Under the hood of an outdoor transformer, a gap 38 mm high remains above the top edge of each cover. This part screens it.

- Hood: flat underside, to which the part is fixed. It lifts straight up, and the part goes with it.
- Cover: its top edge runs the full width, 250 mm from the middle of the case and 38 mm below the hood. The cover is drawn outward and down.
- Position: the screen's outer face stands 244 mm from the middle. The space behind it is free but for the hood's screws, which enter the side panels 220 mm from the middle and 11 mm below the hood's underside. Their nuts, 11 mm across, stand 4 mm in from the panels, and the screws' tips 7.5 mm.
- Side panels: inner faces 880 mm apart. The part comes down between them.
- No 12.7 mm rod may pass, and blown rain must be stopped.
- It carries no load.
- 600 a year.

With the cover's edge 38 mm below the hood, a rod could pass straight over it. A plain angle closes that path: 2 mm DC01, laser-cut, bent once, spot-welded under the hood and powder-coated with it.

The upright leg is 42 mm deep, so it ends 4 mm below the cover's top edge. Rain blown level over the edge meets steel. The 6 mm left between cover and baffle stops the rod, yet lets the hood rise and the cover leave without touching.

The other leg, 22 mm wide, lies flat on the hood and gives room for the spot welds. Its ends pass 3.5 mm above the nuts of the hood's screws. A length of 874 mm leaves 3 mm at each side panel, enough to lower the hood without care and too little for a rod.

The part in FreeCAD (millimetres):

```python
"""Hood baffle. Angle under the hood that keeps rods and blown rain from passing over a cover's top edge

The outer face lies on x = 0, and x points to the middle of the case, 244 away. The hood's underside is z = 0.
"""

import math

import FreeCAD as App
import Part
from FreeCAD import Vector

SHEET, SHEET_R = 2, 2  # panels: thickness and inside bend radius
BAFFLE_W = 22
BAFFLE_H = 42
BAFFLE_L = 874

outer_r = SHEET_R + SHEET
y = -BAFFLE_L / 2


def bend_point(radius, degrees):
    """Point on the bend, at an angle around the bend's centre."""
    a = math.radians(degrees)
    return Vector(outer_r + radius * math.cos(a), y, -outer_r + radius * math.sin(a))


top_outer, mid_outer, side_outer = [bend_point(outer_r, a) for a in (90, 135, 180)]
top_inner, mid_inner, side_inner = [bend_point(SHEET_R, a) for a in (90, 135, 180)]
top_end_outer = Vector(BAFFLE_W, y, 0)
top_end_inner = Vector(BAFFLE_W, y, -SHEET)
side_end_outer = Vector(0, y, -BAFFLE_H)
side_end_inner = Vector(SHEET, y, -BAFFLE_H)

section = Part.Wire([
    Part.LineSegment(top_end_outer, top_outer).toShape(),
    Part.Arc(top_outer, mid_outer, side_outer).toShape(),
    Part.LineSegment(side_outer, side_end_outer).toShape(),
    Part.LineSegment(side_end_outer, side_end_inner).toShape(),
    Part.LineSegment(side_end_inner, side_inner).toShape(),
    Part.Arc(side_inner, mid_inner, top_inner).toShape(),
    Part.LineSegment(top_inner, top_end_inner).toShape(),
    Part.LineSegment(top_end_inner, top_end_outer).toShape(),
])

baffle = Part.Face(section).extrude(Vector(0, BAFFLE_L, 0))

result = baffle
Part.show(result)
```
